A robot's forearm rods run in parallel pairs and end in open sockets, which springs from rod to rod pull sideways onto steel balls. Design the socket. Its datum is the ball's centre, with z along the rod; "behind" means away from the side where the ball enters.

- Plastic liner: 19.04 mm outside, from 1.2 in front to 5.5 behind; a 19.6 mm barb from 2.3 to 3.3 behind; then a 14.9 mm tail to 8 behind.
- Rod: 304 stainless tube of 20 x 0.5 mm, its axis 3 behind the datum, its end at z = 38. The joint is permanent.
- Spring pin: 4 mm, bonded, at z = 32, square to rod and liner, on the line through the ball's centre. Bushes sit on it from 10 mm either side of its middle.
- The ball's 7.5 mm neck tilts up to 45°.
- Force along the rod: 460 N in work, 1,050 N at most.
- Hosed down. 2,400 a year.

It is welded to a stainless tube and gets wet, so I make it of 304. Nearly all of it is round about the rod's axis: a 26 mm sphere, a 13 mm neck and a 20 mm shank. That is quick to turn from bar. Two flats then bring the head down to 10 mm, and the liner's seat is bored through them.

The seat is 19 mm wide and 7.5 mm deep, which grips the liner lightly, then 15 mm right through. A 19.7 mm groove catches the barb, and a 0.8 mm chamfer leads it in. Round the 19 mm bore up to 3.5 mm of metal is left.

The shank is bored to 16 mm to save moving mass, and a 3 mm spigot centres the tube for welding. The pin's 4.1 mm hole crosses the shank 3 mm off its axis, in line with the ball, so the springs keep their length as the rods tilt.

The part in FreeCAD (millimetres):

```python
"""Socket. A ring, open at the back; the ball comes from -x. The origin is on the tube's axis, and the ball's centre at x = -3."""

from math import atan2, cos, radians, sin, sqrt, tan
import FreeCAD as App
import Part
from FreeCAD import Vector

ROD_OFFSET = 3  # tube axis outside the ball centres
SPIGOT_L = 3
SPIGOT_PLAY = 0.3
SOCKET_D, SOCKET_T, SOCKET_NECK_D, NECK_RADIUS, SOCKET_BLEND, SHANK_Z, SHANK_END = 26, 10, 13, 2, 6, 21, 38
ROD_D, ROD_WALL, SHANK_BORE, SHANK_BORE_Z = 20, 0.5, 16, 26
LINER_D = 19
LINER_BACK_D = 15
LINER_STEP = 5.5
SOCKET_MOUTH = 0.8
LINER_GROOVE_D = 19.7
LINER_GROOVE_DEPTH = 4.2
LINER_GROOVE_W = 1.2
PIVOT_Z = 32
PIN_HOLE = 4.1
LEAD_IN = 0.5


def blind_hole(d, depth, start=0):
    """Along +x, from start below the socket's open face."""
    return Part.makeCylinder(d / 2, depth, Vector(-SOCKET_T / 2 + start, 0, 0), Vector(1, 0, 0))


def socket_section():
    """On the tube's axis; z = 0 is level with the ball's centre."""
    r, neck, spigot, end = SOCKET_D / 2, SOCKET_NECK_D / 2, (ROD_D - SPIGOT_PLAY) / 2 - ROD_WALL, SHANK_END + SPIGOT_L

    # centres of the neck's two fillets, and the angles they turn through
    fillet_x = neck + NECK_RADIUS
    low = sqrt((r + NECK_RADIUS) ** 2 - fillet_x ** 2)
    low_angle = atan2(low, fillet_x)
    high_angle = atan2(ROD_D / 2 - neck, 6)
    high = SHANK_Z - 6 - NECK_RADIUS * tan(high_angle / 2)

    def on_fillet(z, angle):
        return Vector(fillet_x - NECK_RADIUS * cos(angle), 0, z + NECK_RADIUS * sin(angle))

    bottom = Vector(0, 0, -r)
    ball_end, neck_low = on_fillet(low, -low_angle), on_fillet(low, 0)
    neck_high, shank_start = on_fillet(high, 0), on_fillet(high, high_angle)
    shank = Part.makePolygon([shank_start] + [Vector(x, 0, z) for x, z in (
        (ROD_D / 2, SHANK_Z), (ROD_D / 2, SHANK_END), (spigot, SHANK_END), (spigot, end - LEAD_IN), (spigot - LEAD_IN, end),
        (SHANK_BORE / 2, end), (SHANK_BORE / 2, SHANK_BORE_Z), (0, SHANK_BORE_Z - SHANK_BORE / 2 * tan(radians(20))), (0, -r))])
    edges = [
        Part.Arc(bottom, Vector(r, 0, 0), ball_end).toShape(),
        Part.Arc(ball_end, on_fillet(low, -low_angle / 2), neck_low).toShape(),
        Part.LineSegment(neck_low, neck_high).toShape(),
        Part.Arc(neck_high, on_fillet(high, high_angle / 2), shank_start).toShape(),
    ]
    return Part.Face(Part.Wire(edges + shank.Edges))


def socket_flats():
    flats = []
    for side in (1, -1):
        corner = Vector(side * (SOCKET_T + SOCKET_D) / 2 - SOCKET_D / 2, -SOCKET_D, SHANK_Z - 2 * SOCKET_D - 1)
        box = Part.makeBox(SOCKET_D, 2 * SOCKET_D, 2 * SOCKET_D, corner)
        flats.append(box.makeFillet(SOCKET_BLEND, [e for e in box.Edges if e.BoundBox.YLength > SOCKET_D]))
    return flats


socket = socket_section().revolve(Vector(0, 0, 0), Vector(0, 0, 1), 360)
for flat in socket_flats():
    socket = socket.cut(flat)

socket = socket.cut(blind_hole(LINER_BACK_D, SOCKET_T))
socket = socket.cut(blind_hole(LINER_D, SOCKET_T / 2 - ROD_OFFSET + LINER_STEP))
socket = socket.cut(Part.makeCone(LINER_D / 2 + SOCKET_MOUTH, LINER_D / 2, SOCKET_MOUTH, Vector(-SOCKET_T / 2, 0, 0), Vector(1, 0, 0)))
socket = socket.cut(blind_hole(LINER_GROOVE_D, LINER_GROOVE_W, LINER_GROOVE_DEPTH))
socket = socket.cut(Part.makeCylinder(PIN_HOLE / 2, 2 * ROD_D, Vector(-ROD_OFFSET, -ROD_D, PIVOT_Z), Vector(0, 1, 0)))

result = socket.removeSplitter()
Part.show(result)
```
